- Holds the 1 mm skins of an aircraft's straight wing section to shape and passes their air load to two spars.
- The wing is 358 mm from nose to tail and 48 mm deep, with a flat underside.
- Positions behind the nose and above the underside: main spar, 33 mm tube, at 70 and 27 mm; rear spar, 12 mm tube, at 262 and 13 mm; leading-edge rod, 12 mm, at 7 and 15 mm.
- Strips 5 mm square run under both skins at 13.5, 27.5, 38.5, 49.5, 60.5, 70 and 81% of the chord.
- Midway between the skins, a 4.5 mm loom passes at 55% and a 14 mm connector at 66%.
- Load: 55 N at 3 g.
- 480 a year.

With this many tubes and strips to locate, a flat profile cut in one pass is the natural answer. I use 4 mm birch plywood, laser-cut.

The outline lies 0.18 mm inside the skins for glue, with a little more under the nose for a bead. Spar holes are 0.4 mm over the tubes. Fourteen notches take the strips, and an open seat at the front takes the rod.

Holes of 34 and 29 mm lighten the rib at 44 and 55% of the chord, and the second passes the loom. A 14.2 mm hole holds the connector.

The weak place is above the main spar, where only about 1 mm of wood remains. The glued skin closes it over, but the bare rib needs careful handling.

The model, in build123d:

```python
"""Centre rib. x runs forward and z up; the wing's nose lies at x = 90 and its flat underside at z = 8."""

import math
from functools import cache
from build123d import *

BOND = 0.09  # each piece's share of a glue line
GAP = 0.2  # tubes to their holes
BED = 2 * BOND  # ribs on the inside of a skin
WING_SKIN = 1
INCIDENCE = 2.2
WING_UPPER = (0.08, 0.32, 0.7, 0.21)
WING_LOWER = (0.03, 0.07, 0.3, math.tan(math.radians(INCIDENCE)))  # flat underside
RIB_LOWER = (0.028, 0.085, *WING_LOWER[2:])  # leaves a bead of glue under the nose
EDGE_LAND = 1.5  # half the thickness of a trailing edge
SEAT_Z = 8  # underside of the centre section
ROOT_NOSE, ROOT_CHORD, SPLIT_Y = 90, 358, 675
RIB = 4
RIB_HOLES = (0.44, 0.55, 0.66)  # shares of the chord; the last is the way of the plug
SPAR_X = 20
SPAR_Z = 35
SPAR_D = 33
REAR_SPAR_X, REAR_SPAR_Z, REAR_SPAR_D = -172, 21, 12
STRINGER, STRINGER_BED, STRINGER_AT = 5, 0.195, (0.135, 0.275, 0.385, 0.495, 0.605, 0.7, 0.81)  # side, glue line, and shares of the chord
CENTRE_NOSE_ROD = 12
ROD_BED = 0.13
WING_PLUG = (14, 20, 15)
SIDES = (1, -1)


class Surface:
    """A straight-tapered lifting surface along y. Each end is (y, x of the nose, chord, z of the trailing edge)."""

    def __init__(self, first, last, upper, lower, incidence=0, land=EDGE_LAND):
        self.first, self.last, self.form, self.land = first, last, {1: upper, -1: lower}, land
        self.aft, self.up = Vector(-1, 0).rotate(Axis.Z, incidence), Vector(0, 1).rotate(Axis.Z, incidence)
        self.sweep = (last[1] - first[1]) / (last[0] - first[0])

    def station(self, y):
        share = (y - self.first[0]) / (self.last[0] - self.first[0])
        return [a + (b - a) * share for a, b in zip(self.first[1:], self.last[1:])]

    def chord(self, y):
        return self.station(y)[1]

    def flat(self, y, back, high):
        """(x, z) of a point so far behind the nose and above the chord."""
        nose, chord, z = self.station(y)
        return Vector(nose, z - chord * self.aft.Y) + self.aft * back + self.up * high

    def point(self, y, share, high=0):
        x, z, _ = self.flat(y, share * self.chord(y), high)
        return Vector(x, y, z)

    def run(self, y, side, back, inset=0):
        """Height of the straight run over the chord."""
        slope = self.form[side][3]
        return side * (self.land + slope * (self.chord(y) - back) - inset * math.hypot(1, slope))

    def poles(self, y, side, inset=0, rim=0):
        nose, crest, straight, slope = self.form[side]
        chord = self.chord(y)
        return [(inset, side * rim), (inset, side * (nose * chord + self.land - (1.25 - 2 * slope) * inset)),
                *((back, self.run(y, side, back, inset)) for back in (crest * chord, straight * chord, chord - inset))]

    def height(self, y, side, share, inset=0):
        poles, back = self.poles(y, side, inset), share * self.chord(y)
        if back >= poles[3][0]:
            return self.run(y, side, back, inset)
        curve = [[sum(math.comb(3, k) * (t / 200) ** k * (1 - t / 200) ** (3 - k) * poles[k][i] for k in range(4)) for i in (0, 1)] for t in range(201)]
        (x0, z0), (x1, z1) = next(pair for pair in zip(curve, curve[1:]) if pair[1][0] >= back)
        return z0 + (z1 - z0) * (back - x0) / (x1 - x0)

    def depth(self, y, share):
        return self.height(y, 1, share) - self.height(y, -1, share)

    def middle(self, y, share):
        return self.point(y, share, (self.height(y, 1, share) + self.height(y, -1, share)) / 2)

    def on_skin(self, y, side, share, inset=0):
        return self.point(y, share, self.height(y, side, share, inset))

    def tangent(self, y, side, share, inset=0):
        """So deep under a skin: y along the skin's straight line, z outward."""
        ahead, origin, behind = (self.on_skin(y, side, share + step, inset) for step in (-0.01, 0, 0.01))
        line = self.on_skin(y + 100, side, share, inset) - origin
        normal = (ahead - behind).cross(line) * side
        return Location(Plane(origin, line.cross(normal), normal))

    def stringer_seat(self, y, side, share):
        """A stringer lies on its edges at the tip, where the skin is most curved."""
        inset, tip = WING_SKIN + STRINGER_BED, self.last[0]
        seat = self.tangent(y, side, share, inset)
        edges = (self.on_skin(tip, side, share + way * STRINGER / 2 / self.chord(tip), inset) for way in SIDES)
        return seat * Pos(0, 0, min(Plane(seat).to_local_coords(edge).Z for edge in edges))

    def in_nose(self, y, diameter):
        """The middle of a rod that lies in the leading edge."""
        return self.point(y, (WING_SKIN + ROD_BED + diameter / 2 * math.hypot(1, self.sweep)) / self.chord(y))

    def flank(self, y, side, inset=0, rim=0):
        points = [self.flat(y, *pole) for pole in self.poles(y, side, inset, rim)]
        return [Edge.make_bezier(*points[:4]), Edge.make_line(*points[3:])]

    def half(self, y, side, inset=0):
        """A half section: the outside ends at the glue line, the inside runs past it."""
        edges = self.flank(y, side, inset, 0 if inset else BOND)
        low = side * (-1 if inset else BOND)
        rest = [edges[1] @ 1, self.flat(y, self.chord(y) - inset, low), *([self.flat(y, inset, low)] if inset else []), edges[0] @ 0]
        return [Plane.XZ.offset(-y) * edge for edge in edges + [Edge.make_line(a, b) for a, b in zip(rest, rest[1:])]]

    def section(self, y, inset=0):
        upper, lower = self.flank(y, 1, inset), self.flank(y, -1, inset)
        return Face(Wire([*upper, Edge.make_line(upper[1] @ 1, lower[1] @ 1), *lower[::-1]]))

    def body(self, side, inset=0, past=-BOND):
        """A ruled loft from end to end, whose straight runs are true planes."""
        ends = [self.half(y, side, inset) for y in (self.first[0] - past, self.last[0] + past)]
        nose, *runs = zip(*ends)
        flats = [Face(Wire.make_polygon([a @ 0, a @ 1, b @ 1, b @ 0])) for a, b in runs]
        return Solid(Shell([Face.make_surface_from_curves(*nose), *flats, *(Face(Wire(end)) for end in ends)]))

    def hinge(self, y, share):
        """On the hinge line in the upper face: x forward, y along it, z outward."""
        origin = self.on_skin(y, 1, share)
        line = (self.on_skin(y + 100, 1, share) - origin).normalized()
        normal = (origin - self.on_skin(y, 1, 1)).cross(line)
        return Location(Plane(origin, line.cross(normal), normal))

    def underside(self, y, share):
        """Under the hinge line in the lower face: x forward, y along it, z inward."""
        hinge, edge = Plane(self.hinge(y, share)), self.on_skin(y, -1, 1)
        normal = (self.on_skin(y, -1, share) - edge).cross(self.on_skin(y + 100, -1, 1) - edge).normalized()
        return Location(Plane(hinge.origin - normal * (hinge.origin - edge).dot(normal), hinge.y_dir.cross(normal), normal))


EDGE_Z = SEAT_Z + EDGE_LAND
CENTRE = Surface((-SPLIT_Y, ROOT_NOSE, ROOT_CHORD, EDGE_Z), (SPLIT_Y, ROOT_NOSE, ROOT_CHORD, EDGE_Z), WING_UPPER, WING_LOWER, INCIDENCE)


def rib(surface, y, spars, shares, control=None, stringers=(), rod=0):
    """A rib at y, with holes for spars (x, z, diameter) and for lightness and cables, notches for stringers and a seat for the nose rod."""
    small = min(y - RIB / 2, y + RIB / 2, key=surface.chord)
    end = max(control.cut_x(y - RIB / 2), control.cut_x(y + RIB / 2)) + RIB + 0.02 if control else surface.point(y, 1).X + 20
    with BuildPart() as piece:
        with BuildSketch(Plane.XZ):
            add(surface.section(small, WING_SKIN + BED))
            with Locations((end, 0)):
                Rectangle(200, 200, align=(Align.MAX, Align.CENTER), mode=Mode.SUBTRACT)
            for x, z, diameter in spars:
                with Locations((x, z)):
                    Circle(diameter / 2 + GAP, mode=Mode.SUBTRACT)
            for share in shares:
                centre, room = surface.middle(y, share), round(surface.depth(y, share)) - 12
                with Locations((centre.X, centre.Z)):
                    Circle((min(room, WING_PLUG[0] + GAP) if share == RIB_HOLES[-1] else room) / 2, mode=Mode.SUBTRACT)
            for seat in (Plane(surface.stringer_seat(y, side, share)) for side in SIDES for share in stringers):
                with Locations((seat.origin.X, seat.origin.Z)):
                    width = STRINGER / abs(seat.y_dir.Y) + RIB * abs(seat.y_dir.X) + GAP
                    Rectangle(2 * STRINGER + GAP, width, rotation=math.degrees(math.atan2(seat.z_dir.Z, seat.z_dir.X)), mode=Mode.SUBTRACT)
            if rod:
                x, _, z = surface.in_nose(small, rod)
                with Locations((x, z)):
                    Circle(rod / 2 + GAP, mode=Mode.SUBTRACT)
                with Locations((x - rod / 4, z)):
                    Rectangle(2 * rod, 4 * rod, align=(Align.MIN, Align.CENTER), mode=Mode.SUBTRACT)
        extrude(amount=RIB / 2, both=True)
    return piece.part


INSIDE_CENTRE = Surface(CENTRE.first, CENTRE.last, WING_UPPER, RIB_LOWER, INCIDENCE)
CENTRE_SPARS = [(SPAR_X, SPAR_Z, SPAR_D), (REAR_SPAR_X, REAR_SPAR_Z, REAR_SPAR_D)]


@cache
def make_centre_rib():
    return rib(INSIDE_CENTRE, 0, CENTRE_SPARS, RIB_HOLES, None, STRINGER_AT, CENTRE_NOSE_ROD)


result = make_centre_rib()
```
